A classroom robot's cells sit in this box, between gearmotors and controller. x and y run from its middle, heights from its supports.

- Four LR6 cells in series, at most 14.5 × 50.5 mm, each sprung with 4.2 N.
- Supports: M3 studs at (±15, −35) and (±5, 35). Two M3 posts for the controller stand on the box at (±15, 35).
- Gearmotors reach height 1.0 from y = −10 to 30. The controller starts at 22.8, the tyres at x = ±43.5.
- Contacts, 0.3 mm strip 12.4 high, on the side walls: 24.6 wide at +x, y = ±14.6, and at −x, y = 0; 10 wide at −x, y = ±21.9. A solder tag, 3 mm wide, stands 2.6 mm above each narrow one, and a 1.3 mm wire leaves it outward at height 17.
- The lid has four barbs, 5 mm wide and 0.85 deep, at y = ±14.6 on both side walls, backs at about 18.3. Its 9 mm finger tab leaves over the −x wall.
- 10,000 a year.

The contacts' places put the cells across the robot, side by side at 14.6 mm pitch. That makes a box of 60 × 62 mm with 1.6 mm walls, moulded in ABS. Its underside is at 1.5, half a millimetre above the gearmotors.

Flanges at front and rear, 2.8 mm thick, have four holes each at 10 mm pitch, so the same pattern takes studs and controller posts.

Each contact slides down behind two angle ribs with a 0.4 mm slot, and rests on seats above the coved floor. Low dividers between the cells stop 4 mm up, where the round cells leave room for them.

The lid's barbs catch in four windows, 5.6 × 2 mm. Three larger windows take dimples on the wide contacts. All of these lie in the side walls, so the mould has a slide at each side, and a third for the shallow panel in the front wall.

A notch behind each narrow contact is 1.1 mm wide at its foot and grips the 1.3 mm wire. It is open to the rim, so a soldered wire drops in from above.

The cells lie in alternate directions, and a single reversed cell is charged by the other three and can leak or burst. A plain floor wouldn't show which way round each cell goes, so each cell's place has a + and a − at its ends, 3 mm across and raised 0.3 mm on the floor. The + is at −x for y = −21.9 and 7.3, and at +x for y = −7.3 and 21.9. The marks keep at least 2.5 mm off the cell's middle line, where the underside of a 14.5 mm cell is already 0.44 mm above the floor, so the cell doesn't rest on them.

The part in CadQuery (millimetres):

```python
"""Battery box."""

from math import radians, tan
import cadquery as cq

WIDE_GRID = 10
MARGIN = 4
KIT_HOLE = 3.2
DRAFT = 1
FINE_DRAFT = 0.5
COVE = 0.3
SIDES = (1, -1)
PACK_HOLE_Y = 35
SPIGOT_PLAY = 0.05
END_PLAY = 0.1
BOX_W, BOX_L, BOX_R, BOX_WALL, BOX_UNDER, BOX_FLOOR = 60, 62, 0.8, 1.6, 1.5, 2.7
BOX_END_H, BOX_HUMP_H, HUMP_TOP, HUMP_FOOT, HUMP_R = 17.6, 20.1, 24, 27.5, 3
FLANGE_W, FLANGE_T, FLANGE_HOLES = 38, 2.8, 4
PANEL_W, PANEL_FOOT, PANEL_H, PANEL_R, PANEL_DEPTH = 55, 3.8, 14.6, 3, 0.25  # it ends above the flange
LATCH_W, LATCH_Z, LATCH_H, DETENT_Z, DETENT_H = 5.6, 17.4, 2, 7.5, 3.4
CELL_PITCH = 14.6
CELL_YS = [CELL_PITCH * (k - 1.5) for k in range(4)]
CELL_WAYS = (-1, 1, -1, 1)  # where each cell's plus cap points along x
MARK_X, MARK_OFF, MARK_L, MARK_W, MARK_H = 24, 4, 3, 0.8, 0.3  # polarity marks, so far off a cell's middle line that it doesn't rest on them
BAY_X = BOX_W / 2 - BOX_WALL
END_CONTACT_W = 10
BRIDGE_W = CELL_PITCH + END_CONTACT_W
CLIP_T, CLIP_LAP, CLIP_SLOT, DIVIDER_T, DIVIDER_H, DIVIDER_L = 1.25, 1, 0.4, 1.2, 4, 44
LID_T = 1.4
LID_PLAY = 0.15
LIFT_W = 9
BOX_COVE = 0.6  # inside corners of the box
BATTERY_LEAD_D, OUTLET_W, OUTLET_Z = 1.3, 1.1, 17  # each wire is pressed down into a notch behind its tag


def level(z):
    return cq.Workplane("XY", origin=(0, 0, z))


def edges_at(body, z):
    """The edges that lie flat at the height z."""
    return body.edges().filter(lambda e: e.BoundingBox().zmin > z - 0.01 and e.BoundingBox().zmax < z + 0.01)


def lean(height, angle):
    """How far a drafted wall moves over its height."""
    return height * tan(radians(angle))


CONTACTS = [(1, -CELL_PITCH, BRIDGE_W), (1, CELL_PITCH, BRIDGE_W), (-1, 0, BRIDGE_W), (-1, CELL_YS[0], END_CONTACT_W), (-1, CELL_YS[3], END_CONTACT_W)]  # wall, middle, width
BRIDGES, END_CONTACTS = CONTACTS[:3], CONTACTS[3:]
LID_SEAT = BOX_END_H - LID_T


def hump_section():
    """The box's side view, drawn out across its width."""
    half = [(BOX_L, 0), (BOX_L, BOX_END_H), (HUMP_FOOT, BOX_END_H), (HUMP_TOP, BOX_HUMP_H)]
    return (
        cq.Workplane("YZ")
        .polyline(half + [(-y, z) for y, z in half[::-1]])
        .close()
        .extrude(BOX_W, both=True)
        .edges("|X")
        .filter(lambda e: abs(e.Center().y) < HUMP_FOOT + 0.1)
        .fillet(HUMP_R)
    )


def box_windows():
    """Wall, middle along y, height of the middle, width and height of each opening in the side walls."""
    latches = [(s, y, LATCH_Z, LATCH_W, LATCH_H) for s in SIDES for y in (-CELL_PITCH, CELL_PITCH)]
    detents = [(s, y, DETENT_Z, LATCH_W, DETENT_H) for s, y, _ in BRIDGES]
    return latches + detents


outline = cq.Sketch().rect(BOX_W, BOX_L).vertices().fillet(BOX_R)
box = level(BOX_UNDER).placeSketch(outline).extrude(BOX_HUMP_H, taper=FINE_DRAFT).intersect(hump_section())

# The shallow panel in the front wall
panel_y = BOX_L / 2 - lean(PANEL_H - BOX_UNDER, FINE_DRAFT) - PANEL_DEPTH
panel = (
    cq.Workplane("XZ", origin=(0, -panel_y, PANEL_FOOT))
    .rect(PANEL_W, PANEL_H - PANEL_FOOT, centered=(True, False))
    .extrude(BOX_WALL)
    .edges("|Y and >Z")
    .fillet(PANEL_R)
)
box = box.cut(panel)

# Mounting flanges on the kit's grid
flanges = (
    cq.Workplane("XY")
    .rect(FLANGE_W, 2 * (PACK_HOLE_Y + MARGIN))
    .extrude(FLANGE_T)
    .edges("|Z")
    .fillet(MARGIN)
    .cut(cq.Workplane("XY").box(BOX_W, BOX_L - BOX_WALL, 3 * FLANGE_T))
    .cut(cq.Workplane("XY").rarray(WIDE_GRID, 2 * PACK_HOLE_Y, FLANGE_HOLES, 2).circle(KIT_HOLE / 2).extrude(FLANGE_T))
)
box = box.union(flanges)

bay_w, bay_l, bay_lean = 2 * BAY_X, BOX_L - 2 * BOX_WALL, lean(BOX_HUMP_H, FINE_DRAFT)
bay = (
    level(BOX_FLOOR)
    .rect(bay_w, bay_l)
    .workplane(offset=BOX_HUMP_H)
    .rect(bay_w + 2 * bay_lean, bay_l + 2 * bay_lean)
    .loft()
)
box = box.cut(bay)
box = edges_at(box, BOX_FLOOR).fillet(BOX_COVE)

# Dividers between the cells, blended into the floor
box = box.union(level(BOX_FLOOR).rarray(1, CELL_PITCH, 1, 3).slot2D(DIVIDER_L, DIVIDER_T).extrude(DIVIDER_H, taper=DRAFT))
box = (
    edges_at(box, BOX_FLOOR)
    .filter(lambda e: abs(e.Center().x) < DIVIDER_L / 2 + COVE and abs(e.Center().y) < CELL_YS[3])
    .fillet(BOX_COVE)
)

# A plus and a minus on the floor show which way round each cell goes: a bar at both ends, crossed at the plus cap's
bars = level(BOX_FLOOR).pushPoints([(s * MARK_X, y + MARK_OFF) for s in SIDES for y in CELL_YS]).rect(MARK_L, MARK_W).extrude(MARK_H)
crossbars = level(BOX_FLOOR).pushPoints([(way * MARK_X, y + MARK_OFF) for way, y in zip(CELL_WAYS, CELL_YS)]).rect(MARK_W, MARK_L).extrude(MARK_H)
box = box.union(bars).union(crossbars)

# An angle rib at each edge of each contact, with a seat that holds it above the cove; the lid rests on the outer ones
corners = [(-BOX_WALL / 2, 0), (CLIP_SLOT, 0), (CLIP_SLOT, -CLIP_LAP), (CLIP_SLOT + CLIP_T, -CLIP_LAP), (CLIP_SLOT + CLIP_T, CLIP_T), (-BOX_WALL / 2, CLIP_T)]
for wall, middle, width in CONTACTS:
    for way in SIDES:
        rib = (
            level(BOX_FLOOR)
            .polyline([(wall * (BAY_X - a), middle + way * (width / 2 + SPIGOT_PLAY + b)) for a, b in corners[::-wall * way]])
            .close()
            .extrude(LID_SEAT - BOX_FLOOR, taper=FINE_DRAFT)
        )
        seat = (
            cq.Workplane("XY")
            .box(2 * (CLIP_SLOT + COVE), 3 * CLIP_LAP, BOX_COVE, centered=(True, True, False))
            .translate((wall * BAY_X, middle + way * (width - CLIP_LAP) / 2, BOX_FLOOR))
        )
        box = box.union(rib).union(seat)

for wall, y, z, width, height in box_windows():
    box = box.cut(cq.Workplane("XY").box(2 * BOX_WALL, width, height).translate((wall * (BAY_X + BOX_WALL), y, z)))

# A notch behind each end contact's tag, open to the rim and flared there, takes and grips its wire
foot, throat = OUTLET_Z - BATTERY_LEAD_D / 2, BOX_HUMP_H - OUTLET_W
half = [(OUTLET_W / 2, foot), (OUTLET_W / 2 + lean(throat - foot, DRAFT), throat), (OUTLET_W, BOX_HUMP_H)]
for _, y, _ in END_CONTACTS:
    outlet = (
        cq.Workplane("YZ", origin=(-BAY_X, y, 0))
        .polyline(half + [(-v, z) for v, z in half[::-1]])
        .close()
        .extrude(-BOX_WALL)
    )
    box = box.cut(outlet)

# A notch for the lid's finger tab
notch_x, notch_y, notch_lean = 4 * BOX_WALL, LIFT_W + 4 * LID_PLAY, lean(2 * LID_T, DRAFT)
notch = (
    cq.Workplane("XY", origin=(-BOX_W / 2, 0, BOX_HUMP_H - LID_T - END_PLAY))
    .rect(notch_x, notch_y)
    .workplane(offset=2 * LID_T)
    .rect(notch_x + 2 * notch_lean, notch_y + 2 * notch_lean)
    .loft()
)
box = box.cut(notch)

result = box
```
